On the left of the press a bow-shaped handle hangs between two uprights and swings out when someone takes hold of it. Each end needs a pivot, so that makes 1,200 a year.

The handle is a 10 mm round steel rod. Its ends point outward, front and rear, and stop 0.5 mm short of the uprights' inner faces, which are 198 mm apart. From each end the rod is straight for only 7.5 mm before its bend begins.

Each upright is 15 mm thick and has two M5 threads in its inner face, 9 mm deep, level with the pivot and 14 mm to either side of it. The upright's nearest edge is 25 mm from the pivot, and nothing should stick out past it.

The load is a hand's pull, in any direction; the press is lifted by other points. The handle must not rattle out or need springing apart to be fitted.

The short straight end of the rod decides the thickness. Between the upright and the start of the bend there are 8 mm, so I use a 6 mm plate and keep 2 mm clear of the bend.

Each eye is a flat S235 plate with round ends, 44 x 20 mm, laser-cut, drilled, tumbled and powder coated. It lies along the two threads and ends 3 mm inside the upright's edge.

- **Pivot hole:** 10.4 mm. The rod turns freely, even with some coating in the hole.
- **Screw holes:** 5.5 mm, 14 mm to each side, with 6 mm of steel between them and the pivot.
- **Strength:** 4.8 mm of plate stands above and below the rod. A pull of 300 N on one eye gives 300/(2 x 4.8 x 6) = 5 MPa.

The eyes slip over the rod's ends before the handle goes between the uprights. Once they are screwed on, the uprights themselves stop the rod from sliding out.

The model, in build123d:

```python
"""Handle eye."""

from build123d import *

BAR_D = 10
EYE_T, EYE_SCREW = 6, 14


def slot(start, end, width, plane=Plane.XY):
    with BuildSketch(plane) as sketch:
        SlotCenterPoint((Vector(*start) + Vector(*end)) / 2, end, width)
    return sketch.sketch


def holes(d, places):
    """Through holes along z."""
    with Locations(*places):
        Hole(d / 2)


with BuildPart() as part:
    extrude(slot((0, 2 - EYE_SCREW), (0, EYE_SCREW - 2), 20), EYE_T)
    holes(BAR_D + 0.4, [(0, 0)])
    holes(5.5, [(0, -EYE_SCREW), (0, EYE_SCREW)])

result = part.part
```
